A patrol robot's 30 kg battery rests on a thin tray in the middle of its welded steel frame. Two rails hold the tray up between the frame's cross beams. Design the rail.

- Datum: the rail's mid-length, at the underside of the tray.
- The cross beams' facing sides stand 205 mm either way. The beams are 30 mm high, and their tops are level with the tray's underside.
- The battery's weight reaches each rail at two points, 160 mm either side of the middle. Count three times the weight on rough ground: 220 N at each point.
- The hull's floor lies 30 mm below the datum.
- Damp air and some splash water. The whole frame is coated after it is joined.
- 120 a year.

The load is small. Each 220 N acts 45 mm from a beam, which gives 9.9 N m if the ends are taken as free. A 25 x 25 x 1.5 mm hollow section has a modulus of about 970 mm³, so it sees about 10 MPa, or 14 beside its vent hole. The light wall is enough, and a square section gives the tray a flat seat.

The frame is steel, so the rail is S235 and can be welded to it. It is sawn square to 410 mm and fills the space between the beams. At 25 mm high it leaves 5 mm above the hull's floor.

Welding both ends against the beams closes the tube. One 9 mm hole in the middle of the underside lets hot air out during welding and coating, and water out afterwards. The rail is powder-coated with the frame.

The part in OpenSCAD (millimetres):

```openscad
// Battery rail, drawn along z with y up. The brief's datum is the middle of its top face, at y = 12.5.

$fn = 96;

TUBE = 25;
LIGHT_WALL = 1.5;
TUBE_CORNER = 3;
RAIL_WIDE = 40;
RIVET_NUT_HOLE = 9;
BEAM_X = 225;
RAIL_LENGTH = 2 * BEAM_X - RAIL_WIDE;
eps = 0.01;

module rounded_square(size, r) {
    offset(r = r) square(size - 2 * r, center = true);
}

// Hollow section along z, centred on the origin.
module box_tube(size, wall, length) {
    linear_extrude(height = length, center = true)
        difference() {
            rounded_square(size, TUBE_CORNER);
            rounded_square(size - 2 * wall, TUBE_CORNER - wall);
        }
}

difference() {
    box_tube(TUBE, LIGHT_WALL, RAIL_LENGTH);

    // An open vent in the under face.
    translate([0, -TUBE / 2, 0])
        rotate([90, 0, 0])
            translate([0, 0, -LIGHT_WALL - eps])
                cylinder(d = RIVET_NUT_HOLE, h = LIGHT_WALL + 2 * eps);
}
```
